- The user turns it by hand to set how stiffly a lampshade tilts; there is one on each side, so 60,000 a year.
- Datum: the shade's centreline; distances run outward along the tilt axis.
- M3 thread in a steel bracket, from 16.8 to 19.7 mm.
- Beyond it come pivot parts with holes 3.3 mm wide at the narrowest, out to 29.2 mm, then a wave washer, 7 mm across, that ends at 29.7 mm when pressed flat.
- A lampholder's surface lies at 15.5 mm and must not be touched.
- About 0.2 N m from two fingers must give roughly 300 N of clamping. The screw turns with the shade.
- In sight on a white lamp with bright fittings; dry rooms.

Fingers need a broad head and the joint needs a thin shank. The head is 12 mm across and 3 mm thick, with 30 knurls, so 0.2 N m takes about 33 N at its edge.

Turning 60,000 a year from 12 mm bar would waste most of the metal. Instead, low-carbon wire is extruded to form the shank and headed, and thread and knurl are rolled. The shape has no undercuts, which heading could not make. Nickel plating gives the bright finish.

The shank is 13.2 mm long under the head. With the washer flat, its tip lies at 16.5 mm, just through the bracket's thread and 1 mm clear of the lampholder. Only the last 6 mm is threaded: that covers the bracket's thread with nearly 3 mm to spare. At 300 N the 3 mm screw carries about 60 MPa.

The part in CadQuery (millimetres):

```python
"""Knurled screw. z = 0 is the head's underside, 29.7 mm from the shade's centreline with the washer flat; z runs outward."""

import math

import cadquery as cq

KNOB_D, KNOB_H, KNURLS = 12, 3, 30
KNOB_SCREW = 3
KNOB_L = 13.2

knob = cq.Workplane("XY").circle(KNOB_D / 2).extrude(KNOB_H).edges("%CIRCLE").fillet(0.4)
knurls = (
    cq.Workplane("XY")
    .polarArray(KNOB_D / 2, 0, 360, KNURLS)
    .polygon(4, 0.4 * math.sqrt(2))
    .extrude(KNOB_H)
)
shank = cq.Workplane("XY").circle(KNOB_SCREW / 2).extrude(-KNOB_L)
screw = knob.cut(knurls).union(shank)

result = screw
```
